This part joins a mower's plastic cutting disc to its motor shaft at 3,000 rpm, with 0.28 N·m rated and 0.6 at peak. Heights are on the shaft's axis, upward from the disc's top face. The 8 mm shaft points down and ends at -4.5; it has a flat 3.5 mm from the axis between 7 and 13. The disc offers a central hole, open down to -7, that widens from 12.1 mm there to 12.2 at the top face, and three 4.5 mm holes on a 28 mm circle through 2.5 mm of plastic, with M4 screws coming from below. Above, cooling fins leave a free circle of 40 mm from 8 upward, and the motor's mount begins at 16.5. It runs in wet grass and sand. Owners may change the disc, but the hub stays on the shaft. 60,000 a year.

Running true is the main demand, so spigot, seat and bore are turned in one chucking from 6061 bar. Moulded plastic threads would not stand repeated disc changes, and steel would only add weight and rust.

A 12 mm spigot, 5 long, centres the disc with 0.14 mm of play near its foot, where the drafted hole is tightest. A flange of 38 mm gives it a wide, flat seat. The flange is 6 mm thick, enough for 5.5 mm of thread from an M4 x 8 screw. It ends 2 mm below the fins, and only an 18 mm neck goes up between them, to 2.5 mm short of the mount.

The neck's 5 mm wall holds an M4 set screw at a height of 10, the middle of the flat. Pressed with 1,500 N, it holds 1,500 x 0.15 x 7.5 mm = 1.7 N·m by friction alone, against 0.6. The flat ends above the shaft's tip, so a slightly loosened screw would catch before the hub could drop off. But the flat is only 0.5 mm deep: at 0.7 mm of pitch, a screw that backs out by 0.7 of a turn is clear of it, and hub and disc can fall. The screw must therefore be set in thread lock.

The model, in CadQuery:

```python
"""Disc hub. z points up along the shaft's axis; the disc's top face, the brief's height 0, is at z = 54.5."""

import math
import cadquery as cq


def polar(r, angle, at=(0, 0)):
    return at[0] + r * math.cos(math.radians(angle)), at[1] + r * math.sin(math.radians(angle))


DISC_SEAT = 54.5
HUB_BOLTS = [polar(14, a) for a in (90, 210, 330)]
HUB_D, HUB_FLANGE, HUB_NECK, HUB_FOOT, HUB_TOP, HUB_SPIGOT, HUB_BORE, SET_SCREW_Z = 38, 6, 18, 49.5, 68.5, 12, 8, 64.5

top, r = DISC_SEAT + HUB_FLANGE, HUB_SPIGOT / 2
hub = (
    cq.Workplane("XZ")
    .polyline([
        (HUB_BORE / 2, HUB_FOOT),
        (r - 0.5, HUB_FOOT),
        (r, HUB_FOOT + 0.5),
        (r, DISC_SEAT),
        (HUB_D / 2, DISC_SEAT),
        (HUB_D / 2, top),
        (HUB_NECK / 2, top),
        (HUB_NECK / 2, HUB_TOP),
        (HUB_BORE / 2 + 0.4, HUB_TOP),
        (HUB_BORE / 2, HUB_TOP - 0.4),
    ])
    .close()
    .revolve(360, (0, 0), (0, 1))
)

# M4
bolt_holes = cq.Workplane("XY", origin=(0, 0, DISC_SEAT)).pushPoints(HUB_BOLTS).circle(4 / 2).extrude(HUB_FLANGE)
set_screw_hole = cq.Workplane("YZ").center(0, SET_SCREW_Z).circle(4 / 2).extrude(10)

result = hub.cut(bolt_holes).cut(set_screw_hole)
```
